- Stops a sliding shaft from turning in the aluminium body of an air gripper.
- Datum: the shaft's axis, at the middle of the body's length.
- Runs in a keyway 4 mm wide in a stainless sleeve of 19.5 mm diameter; the keyway's floor is 6 mm from the axis.
- The sleeve slides 40 mm. At either stop its end is 5.8 mm past the middle, and a magnet ring follows at 6.0 mm, or 5.2 mm after a hard stop.
- The body's wall lies between 10 and 17 mm from the axis. Nothing may stand proud of its outer face. Room in the wall: 20 mm along the shaft, 9 mm across.
- Load: 5 N m about the shaft, static. Side play should stay near 0.04 mm.
- Greased, no air pressure. Must come out from outside for repair.
- 1,000 a year.

A sliding key against stainless steel wants a bearing metal, so I choose phosphor bronze. Head and tongue are milled in one set-up, which keeps them in line.

The tongue is 3.96 mm wide for the 0.04 mm of play, and 9 mm long. It therefore ends 4.5 mm from the middle, inside the keyway and clear of the magnets at both stops. Its tip is 6.3 mm from the axis, 0.3 mm off the floor.

5 N m at about 7.9 mm is 630 N. That gives 23 MPa on the flanks and, with a 3.6 mm lever, about 100 MPa at the tongue's root.

The head is a round-ended block, 15.04 x 7.04 x 5.3 mm, pressed 0.04 mm tight into a 15 x 7 mm seat. It is wider than the tongue, so a ledge in the wall sets its depth. That ledge lies 5.5 mm deep. With the usual 0.1 mm either way on each, a head 5.5 mm high could stand 0.2 mm proud of the wall, which is not allowed. At 5.3 mm it lies 0.2 mm below the wall's outer face, and flush with it at worst. An M3 thread in the outer face takes a puller.

The model, in CadQuery:

```python
"""Guide key. z = 0 is the wall's outer face, 17 mm from the shaft's axis, and +z points to that axis. The head is pressed into the body's wall, and the tongue runs in the sleeve's keyway."""

import math
import cadquery as cq

BODY_T = 34
EDGE = 0.3
KEY_PLAY = 0.04
KEY_PRESS = 0.04
TAP_DRILL = {3: 2.5, 4: 3.3, 5: 4.2, 6: 5.1}
KEYWAY_W = 4
KEY_L, KEY_TIP = 9, 6.3  # the guide key's tongue: its length, clear of the magnets at both stops, and its tip from the shaft's axis
KEY_HEAD_L = 15
KEY_HEAD_W = 7
KEY_SEAT_H = 5.5  # from the wall's outer face to the ledge that the head sits on
KEY_SINK = 0.2  # of the head below the wall's outer face, so that it never stands proud
KEY_HEAD_H = KEY_SEAT_H - KEY_SINK
KEY_H = BODY_T / 2 - KEY_TIP
KEY_PULLER_M, KEY_PULLER_L, KEY_DRILL_L = 3, 3.5, 5


def point_of(d, angle=118):
    """The length of a drill's point."""
    return d / 2 / math.tan(math.radians(angle / 2))


key = (
    cq.Workplane("XY", origin=(0, 0, KEY_SINK))
    .slot2D(KEY_HEAD_L + KEY_PRESS, KEY_HEAD_W + KEY_PRESS)
    .extrude(KEY_HEAD_H)
    .faces(">Z")
    .edges()
    .chamfer(EDGE)
)

tongue = (
    cq.Workplane("XY", origin=(0, 0, KEY_SEAT_H))
    .rect(KEY_L, KEYWAY_W - KEY_PLAY)
    .extrude(KEY_H - KEY_SEAT_H)
    .edges("|Z")
    .chamfer(EDGE)
)

# puller thread
mouth = EDGE / 2
r = KEY_PULLER_M / 2
drill = TAP_DRILL[KEY_PULLER_M]
puller = (
    cq.Workplane("XZ", origin=(0, 0, KEY_SINK))
    .polyline(
        [
            (0, 0),
            (r + mouth, 0),
            (r, mouth),
            (r, KEY_PULLER_L),
            (drill / 2, KEY_PULLER_L),
            (drill / 2, KEY_DRILL_L),
            (0, KEY_DRILL_L + point_of(drill)),
        ]
    )
    .close()
    .revolve(360, (0, 0, 0), (0, 1, 0))
)

result = key.union(tongue).cut(puller)
```
